A swivelling twin-wheel caster for a narrow indoor cart needs a body that joins wheels and pivot.

Datum: the floor, on the pivot's axis.

- The pivot is a 7 mm steel pin. Its 90 degree point ends in a 2 mm flat, 11.3 mm up. A groove 5.6 mm in diameter runs from 3 to 5.5 mm above the tip. An 11.5 mm collar starts 35.5 mm up, and the body must turn free of it.
- The axle is 5 mm thick and 25 mm long, 15 mm up, and fixed in the body.
- Two 30 mm wheels, 6.5 mm wide, measure 30 mm over their outer faces. Their hubs start 3.2 mm from the middle.
- The caster must trail by itself, yet every millimetre of trail narrows the cart's stance.
- Load: 48 N. Lifting the cart must not drop the caster.
- Sweep: 40 mm radius at most.
- Keep hair and drips off the treads.
- 800,000 a year, for damp rooms.

The body is moulded in PA6, which wears well against steel. The mould's halves leave along the axle, and a slide forms the pivot's bore and cup.

The trail is 11 mm, a compromise between easy turning and a wide stance. The pin stands in a cup on a shelf below, where 48 N on the 2 mm flat gives 15 MPa. A 12.5 mm boss above guides it. Cup and boss top are 23 mm apart, so the 530 N mm of tilting becomes two side forces of 23 N.

A latch 1.2 mm thick hangs from the boss and reaches 0.6 mm into the groove. Going in, it strains by about 1.5 x 1.2 x 0.6 / 6² = 3%. A pull on the caster bends it further in.

The axle is pressed into a 4.9 mm hole in a boss 6 mm wide. A hood, 2 mm thick at the middle wall, clears the treads by 1.5 mm, and the sweep is about 32 mm.

The part in CadQuery (millimetres):

```python
"""Caster body. The axle lies along z, y points up, and the stem stands at x = TRAIL.
The latch hangs from the stem's boss, so that a pull on the caster bends it into the stem's groove."""

from math import radians, tan
import cadquery as cq

DRAFT, LEAST_DRAFT = 1, 0.5  # degrees: walls; bore
BLEND_R, EDGE_R = 1, 0.5
GRIP = 0.1  # interference of the push fits, on the diameter
PLAY, END_PLAY = 0.2, 0.5  # running clearance; room behind a catch
LEAD = 0.6  # lead-in chamfers
HOOD_R, HOOD_T, HOOD_W, HOOD_DROP = 18.5, 2, 29, 5.5  # HOOD_DROP: its ends below the axle
TRAIL, BOSS_D, BOSS_TOP = 11, 12.5, 20  # the stem's boss, from the axle
BOSS_FOOT, SPINE_T, SHELF_L, SHELF_T = 6, 2.5, 34, 1.8  # under the hood: the boss's end, middle wall and shelf
STRUT_L, STRUT_ANGLE = 12.5, 50  # from the axle's boss up to the stem's
LATCH_T, LATCH_BARB, LATCH_GAP = 1.2, 0.6, 1.1  # keeps the body on the stem
CUP_DEPTH = 1  # a pad on the shelf, with a cup for the point of the stem
AXLE_D = 5
AXLE_BOSS_D = 9
AXLE_BOSS_W = 6
STEM_D = 7
POINT_D = 2
STEM_GROOVE_W = 2.5
STEM_TIP = 3
CUP_FLOOR = SHELF_T - HOOD_DROP


def lean(depth, angle):
    """How far a face with this draft moves over this depth."""
    return depth * tan(radians(angle))


def stem_bore():
    """The room in the caster body in which the stem turns: the bore of the boss, and the cup in the pad."""
    bore, foot, floor = (STEM_D + PLAY) / 2, BOSS_FOOT - LATCH_GAP / 2, (POINT_D + PLAY) / 2
    rim, pad = floor + CUP_DEPTH, CUP_FLOOR + CUP_DEPTH
    return (
        cq.Workplane("XY", origin=(TRAIL, 0, 0))
        .polyline([(0, CUP_FLOOR), (floor, CUP_FLOOR), (rim, pad), (rim + lean(foot - pad, DRAFT), foot),
                   (bore, foot), (bore + lean(BOSS_TOP - foot, LEAST_DRAFT), BOSS_TOP), (0, BOSS_TOP)])
        .close()
        .revolve(360, (0, 0, 0), (0, 1, 0))
    )


slope, inside = lean(HOOD_W / 2, DRAFT), HOOD_R - HOOD_T
face, barb, groove = TRAIL - STEM_D / 2 - PLAY, TRAIL - STEM_D / 2 + LATCH_BARB, CUP_FLOOR + STEM_TIP
back, catch, root = face - LATCH_T, groove + END_PLAY, BOSS_FOOT + LATCH_T
left, right, top = back - LATCH_GAP, TRAIL + STEM_D / 2 + LEAD, BOSS_FOOT + EDGE_R
bore = stem_bore()

# half of the hood, on the middle wall
body = (
    cq.Workplane("XZ")
    .polyline([(0, 0), (HOOD_R, 0), (HOOD_R - slope, HOOD_W / 2),
               (inside + lean((HOOD_W - SPINE_T) / 2, DRAFT), HOOD_W / 2), (inside, SPINE_T / 2), (0, SPINE_T / 2)])
    .close()
    .revolve(360, (0, 0, 0), (0, 1, 0))
    .edges(cq.selectors.RadiusNthSelector(0))
    .fillet(EDGE_R)
)

# window round the stem's tip
window = cq.Workplane("XY", origin=(left, -HOOD_DROP, 0)).box(right - left, top + HOOD_DROP, SPINE_T, centered=False)
body = body.cut(window)

# axle boss, strut, shelf, pad and latch
foot = (
    cq.Sketch()
    .circle(AXLE_BOSS_D / 2)
    .push([cq.Location((0, 0, 0), (0, 0, 1), STRUT_ANGLE) * cq.Location((STRUT_L / 2, SPINE_T / 2, 0))])
    .rect(STRUT_L, SPINE_T)
    .reset()
    .push([(0, -HOOD_DROP)])
    .rect(SHELF_L, 2 * SHELF_T)
    .reset()
    .push([(SHELF_L / 4, CUP_FLOOR + CUP_DEPTH / 2)])
    .rect(SHELF_L / 2, CUP_DEPTH)
    .reset()
    .clean()
    .vertices(cq.selectors.BoxSelector((-AXLE_BOSS_D / 2, -HOOD_DROP, -1),
                                       (AXLE_BOSS_D / 2, CUP_FLOOR + 2 * CUP_DEPTH, 1)))
    .fillet(EDGE_R)
    .reset()
)
latch = (
    cq.Workplane("XY")
    .polyline([(back, catch), (barb, catch), (barb, catch + LEAD), (face, groove + STEM_GROOVE_W),
               (face, root), (back, root)])
    .close()
    .extrude(AXLE_BOSS_W / 2, taper=DRAFT)
)
body = body.union(cq.Workplane("XY").placeSketch(foot).extrude(AXLE_BOSS_W / 2, taper=DRAFT)).union(latch)

# the hood's ends, with draft
below = (
    cq.Workplane("YZ")
    .polyline([(-HOOD_DROP - 2 * slope, -HOOD_W), (-HOOD_DROP + 2 * slope, HOOD_W),
               (-2 * HOOD_R, HOOD_W), (-2 * HOOD_R, -HOOD_W)])
    .close()
    .extrude(2 * HOOD_R, both=True)
)
body = body.cut(below)
body = body.faces(">Z").edges("%LINE").fillet(HOOD_T)
body = body.faces(">Z").edges(">Y").fillet(BLEND_R)

body = (
    body.copyWorkplane(cq.Workplane("XY", origin=(0, 0, AXLE_BOSS_W / 2)))
    .cskHole(AXLE_D - GRIP, AXLE_D + LEAD, 82)
)
body = body.mirror("XY", union=True)

# the stem's boss
boss = (
    cq.Workplane("XY", origin=(TRAIL, 0, 0))
    .polyline([(0, BOSS_FOOT - PLAY), (BOSS_D / 2, BOSS_FOOT + PLAY), (BOSS_D / 2, BOSS_TOP), (0, BOSS_TOP)])
    .close()
    .revolve(360, (0, 0, 0), (0, 1, 0))
)
body = body.union(boss).edges(">Y").fillet(EDGE_R)

result = body.cut(bore)
```
